- Job: carries a guide roller below the chassis of a travelling wash arch, on an upright axis. The roller keeps the arch from slewing between its rails.
- Datum: underside of the chassis tube, which is 40 square with a 2 mm wall and has an 18 mm hole through both walls.
- The roller turns on a ball bearing of 20 bore and 14 width, whose upper face lies 32 below the datum. Its inner ring is 28.6 across; nothing else of the bearing may be touched.
- Side load: 0.7 kN at the middle of the bearing, from either side.
- Soapy water runs over it.
- 240 needed each year.

I make one stepped pin that is spigot, spacer and bearing seat at once, turned from 304 because it stays wet. An M12 bolt through its 12.5 bore clamps everything between thick washers.

The spigot is 17.9 across and 40 long. It fills the tube from wall to wall, so the bolt presses on the pin and can't crush the 2 mm walls. Below the tube a 26 mm shoulder runs 32 down to the bearing. It is smaller than the 28.6 ring, so it stays clear of the seal. The 20 mm seat is 13.5 long, 0.5 less than the bearing, so that the washer clamps the ring and not the pin's end.

The side load acts 39 below the tube: 700 × 39 = 27 N m. The hollow spigot is the weakest section, and bears it at 64 MPa without help from the bolt.

CAD program (CadQuery, mm):

```python
"""Roller pin, drawn upside down: z = 0 is the underside of the chassis tube, and z runs down toward the bearing."""

import cadquery as cq

SMALL_TUBE = 40
HEADER_Z = 2400
PAN_T = 1
SPIGOT_HOLE = 18
SLIP = 0.1
CHASSIS_Z = HEADER_Z + PAN_T
BEARING_BORE = 20
BEARING_W = 14
PIN_SHOULDER = 26
PIN_BORE = 12.5
ROLLER_Z = 2350
ROLLER_LIP = 5

ROLLER_DROP = CHASSIS_Z - ROLLER_Z - ROLLER_LIP - BEARING_W
PIN_SHORT = 0.5  # a pin ends so far inside its bearing, so that the washer clamps the ring


def make_roller_pin():
    spigot = (
        cq.Workplane("XY", origin=(0, 0, -SMALL_TUBE))
        .circle((SPIGOT_HOLE - SLIP) / 2)
        .extrude(SMALL_TUBE)
        .faces("<Z").edges().chamfer(0.5)
    )
    shoulder = (
        cq.Workplane("XY")
        .circle(PIN_SHOULDER / 2)
        .extrude(ROLLER_DROP)
        .faces("<Z").edges().chamfer(0.5)
    )
    seat = (
        cq.Workplane("XY", origin=(0, 0, ROLLER_DROP))
        .circle(BEARING_BORE / 2)
        .extrude(BEARING_W - PIN_SHORT)
        .faces(">Z").edges().chamfer(0.5)
    )
    return (
        shoulder.union(spigot).union(seat)
        .faces(">Z").workplane(origin=(0, 0, 0))
        .hole(PIN_BORE)
    )


result = make_roller_pin()
```
